A thin axle extends a micro servo's output gear downward and turns its position sensor. Measure z in mm from the top of the lower bush, where the axle must also take a 40 N push from above.

Going down, the bush has a 1.02 bore from z 0 to -2.5. The sensor's hollow shaft, from z -3.6 to -6.2, takes a 1.0 shaft with a flat 0.25 deep. Going up, a gear with a 1.32 bore spins freely on the axle from z 0 to 2.4. The output gear starts at z 2.5 and takes it 3.0 deep in a 1.28 hole.

The bush pushes sideways with up to 42 N at its mid-length. The free gear turns at up to 1,400 rpm in grease. Quantity: 100,000 a year.

Bending governs. At the output gear's face the moment is 42 x 3.75 = 158 N mm, and a 1.3 mm round section sees 158 / 0.216 = 730 MPa. C45 as rolled would bend, so it is hardened to about 50 HRC. That also gives the free gear a hard track.

The shape is two diameters: 1.3 mm for 5.5 mm upward and 1.0 mm for 6.0 mm downward. The step between them is the thrust shoulder. At 100,000 a year it pays to reduce the tail from wire instead of turning it. Both diameters, the shoulder and the flat are then ground after hardening.

The top 3.0 mm is pressed into the gear with 0.02 mm of grip, led in by a slim chamfer. The flat covers only the last 3.0 mm, so the bush runs on a full round.

The part in build123d (millimetres):

```python
"""Output spindle. The output's lower journal, the second gear's axle and the potentiometer's drive; origin on the shoulder that stands on the bush."""

from build123d import *

UPPER_SEAM = 17.2
LEAD_IN = 0.2
LEAD_IN_L = 0.3
FAST_W = 0.7
THIRD_W = 1.2
WHEEL_GAP = 0.3
THRUST_H = 0.2
FIRST_Z = UPPER_SEAM + THRUST_H
SECOND_Z = FIRST_Z + FAST_W + WHEEL_GAP
THIRD_Z = SECOND_Z + FAST_W + WHEEL_GAP
OUTPUT_Z = THIRD_Z + THIRD_W + WHEEL_GAP
SPINDLE_D = 1.3
SPINDLE_IN = 3.0
TAIL_D, TAIL_L, FLAT_L, FLAT_DEPTH, TAIL_CHAMFER = 1.0, 6.0, 3.0, 0.25, 0.15
UP = (Align.CENTER, Align.CENTER, Align.MIN)
DOWN = (Align.CENTER, Align.CENTER, Align.MAX)

with BuildPart() as spindle:
    Cylinder(SPINDLE_D / 2, OUTPUT_Z + SPINDLE_IN - SECOND_Z, align=UP)
    chamfer(spindle.edges().group_by(Axis.Z)[-1], LEAD_IN_L, LEAD_IN / 2)
    Cylinder(TAIL_D / 2, TAIL_L, align=DOWN)
    chamfer(spindle.edges().group_by(Axis.Z)[0], TAIL_CHAMFER)
    with Locations((TAIL_D / 2 - FLAT_DEPTH, 0, -TAIL_L)):
        Box(TAIL_D, TAIL_D, FLAT_L, align=(Align.MIN, Align.CENTER, Align.MIN), mode=Mode.SUBTRACT)

result = spindle.part
```
